Your part carries cooled oil from a cooler high at the side of a vacuum pump to a fitting under the pump's end plate. The oil drives itself, by about 1 bar, at 2.2 litres a minute.

Measure from the stop in the cooler's fitting: x along the shaft to the motor, y towards the shaft, z up. The line starts along +x. It must arrive at x 134, y 118, z −204, heading −x. Cutting-ring nuts for 8 mm tube cover 11 mm of straight at each end.

The shaft axis is at y 118, z −105. Pump body, flange and screw heads reach back to x 154; behind them runs a bracket 78 mm in diameter. A hood's side wall stands at y −15 and its back wall at x 221. The floor is at z −240. The pump shakes a little. 400 a year.

The line must enter from behind, and the nut's 11 mm and a 16 mm bend have to fit behind x 134, so it can't go down before x 161. I turn it at x 168, which leaves 49 mm to the hood's back wall. It then drops 204 mm, crosses 118 mm under the bracket and comes back 34 mm into the fitting.

These three bends share a 16 mm radius, two tube diameters. On the short last leg 18 mm stays straight, enough for the nut. The lowest run keeps 32 mm above the floor.

I use steel tube, 8 x 1 mm. It holds its shape between two fittings without clips, and cutting rings seal on it without brazing. Paint keeps off rust.

CAD program (CadQuery, mm):

```python
"""Cooled line."""

import cadquery as cq

AXIS_Z = 135
STAGE_X = 156
STAGE_L = 130
BOSS_H = 23
OIL_FACE = -92
OIL_Z = 11
COOLER_AT = (-33, 118)
COOLER = (190, 52, 32)
COOLER_HEADER = 85
UNION_STOP = 11
FEED_D = 8
COOLED_X = 280
TUBE_WALL = 1
TUBE_BEND = 2
BANJO_H = 12
TUBE_STOP = 14
GUARD_X = STAGE_X - STAGE_L / 2 - BOSS_H

COOLER_OUT = cq.Vector(
    GUARD_X + COOLER[2] + 1 + UNION_STOP,
    COOLER_AT[0] - COOLER_HEADER,
    AXIS_Z + COOLER_AT[1] - 13,
)
DRIVE_JET = cq.Vector(
    STAGE_X + STAGE_L / 2 + OIL_Z + TUBE_STOP,
    0,
    AXIS_Z + OIL_FACE - (1 + BANJO_H / 2),
)
COOLED_PATH = [
    COOLER_OUT,
    cq.Vector(COOLED_X, COOLER_OUT.y, COOLER_OUT.z),
    cq.Vector(COOLED_X, COOLER_OUT.y, DRIVE_JET.z),
    cq.Vector(COOLED_X, DRIVE_JET.y, DRIVE_JET.z),
    DRIVE_JET,
]

path = cq.Wire.makePolygon([p - COOLER_OUT for p in COOLED_PATH]).fillet(TUBE_BEND * FEED_D)

tube = (
    cq.Workplane("YZ")
    .circle(FEED_D / 2)
    .circle(FEED_D / 2 - TUBE_WALL)
    .sweep(path)
)

result = tube
```
